A robot's hoist winds four steel bands, 15 x 0.15 mm, on a 25 mm shaft. Each spool holds 27.25 turns and pays out 24.75 of them, 6.55 m. The same piece guides two of the bands over a second shaft, so a robot needs six, or 3,000 a year.

The four bands must stay equally long, or the load hangs crooked. They also serve as leads, for 27 V, 0 V and a data pair, so each must stay insulated from the shaft. A band's inner end is a 9 mm lug under an M4 screw. A 1.5 mm wire reaches it along the shaft, and wires for a neighbouring spool, pinned a quarter turn round to one side or the other, must pass through.

A 5 mm cross pin, 36 mm long, holds the spool to the shaft. A fixed keeper, up to 13.5 mm wide, reaches in to 47 mm from the axis. Band pull is 103 N, or 500 N in a snatch. Bending stress in the band should stay below 400 MPa.

Insulation and a precise core point to one turned piece of acetal, with no separate sleeve.

The core is 80 mm. Round it the band bends to 193,000 x 0.15 / 80 = 360 MPa, and the full coil is 88 mm across. Flanges of 96 mm stand 4 mm above it, 16 mm apart, so the band has 1 mm of side play and the keeper fits between.

An error of 0.01 mm in core diameter grows to 0.8 mm of band over 24.75 turns. The core is therefore finished to js8, and spools are sorted into sets of four within 0.02 mm.

A 40 mm hub at one side takes the cross pin. In a snatch the pin presses on it with about 26 MPa. The lug sits in a pocket 8 mm below the core, so the first turn lies smoothly over it. Three 3 mm holes, a quarter turn apart, lead the wires through.

The model, in CadQuery:

```python
"""Spool. Insulates its band, which also serves as an electric lead."""

import math
import cadquery as cq

SHAFT_D = 25
BAND_WIDTH = 15
SPOOL_CORE = 80
SPOOL_D = 96
SPOOL_FLANGE = 3
SPOOL_HUB = (40, 14)
SPOOL_HALF = (BAND_WIDTH + 1) / 2 + SPOOL_FLANGE
SPOOL_PIN_Z = SPOOL_HALF + SPOOL_HUB[1] / 2
REAR_SPOOL_TURN = 90
PITCH = {3: 0.5, 4: 0.7, 5: 0.8, 6: 1.0}
DRILL_POINT = 0.3  # of the diameter, 118 degrees


def polar(r, degrees):
    return r * math.cos(math.radians(degrees)), r * math.sin(math.radians(degrees))


TERMINAL_Y = SPOOL_CORE / 2 - 8
WIRE_ANGLES = (90, 90 + REAR_SPOOL_TURN, 90 - REAR_SPOOL_TURN)  # to its own terminal, and on to that of a neighbouring spool, a quarter turn round to either side
WIRE_WAYS = [polar(TERMINAL_Y + 3, angle) for angle in WIRE_ANGLES]

# Body, hub and shaft bore
spool = (
    cq.Workplane("XY", origin=(0, 0, -SPOOL_HALF))
    .circle(SPOOL_D / 2)
    .extrude(2 * SPOOL_HALF)
    .faces(">Z").edges().chamfer(0.5)
    .faces(">Z").workplane(origin=(0, 0, SPOOL_HALF))
    .circle(SPOOL_HUB[0] / 2)
    .extrude(SPOOL_HUB[1])
    .faces(">Z").workplane(origin=(0, 0, SPOOL_HALF + SPOOL_HUB[1]))
    .hole(SHAFT_D + 0.1)
    .faces(">Z").edges().chamfer(0.5)
)

# Groove for the band
groove = (
    cq.Workplane("XY")
    .circle(SPOOL_D / 2 + 1)
    .circle(SPOOL_CORE / 2)
    .extrude(SPOOL_HALF - SPOOL_FLANGE, both=True)
)

# Cross hole for the pin
pin_hole = (
    cq.Workplane("XZ", origin=(0, 0, SPOOL_PIN_Z))
    .circle(5 / 2)
    .extrude(SPOOL_HUB[0] / 2 + 0.5, both=True)
)

# Ways for the wires
wire_holes = (
    cq.Workplane("XY")
    .pushPoints(WIRE_WAYS)
    .circle(3 / 2)
    .extrude(SPOOL_HALF + 0.5, both=True)
)

# Counterbored M4 terminal hole, with its tap drill's pointed end
TAP_D = 4
TAP_CORE = round(TAP_D - PITCH[TAP_D], 1)
TAP_END = SPOOL_CORE / 2 - 20
CORE_END = TAP_END - 3 * PITCH[TAP_D]
terminal_hole = (
    cq.Workplane("XY")
    .polyline([
        (0, SPOOL_CORE / 2 + 0.5),
        (10 / 2, SPOOL_CORE / 2 + 0.5),
        (10 / 2, TERMINAL_Y),
        (TAP_D / 2, TERMINAL_Y),
        (TAP_D / 2, TAP_END),
        (TAP_CORE / 2, TAP_END),
        (TAP_CORE / 2, CORE_END),
        (0, CORE_END - DRILL_POINT * TAP_CORE),
    ])
    .close()
    .revolve(360, (0, 0, 0), (0, 1, 0))
)

result = spool.cut(groove).cut(pin_hole).cut(wire_holes).cut(terminal_hole)
```
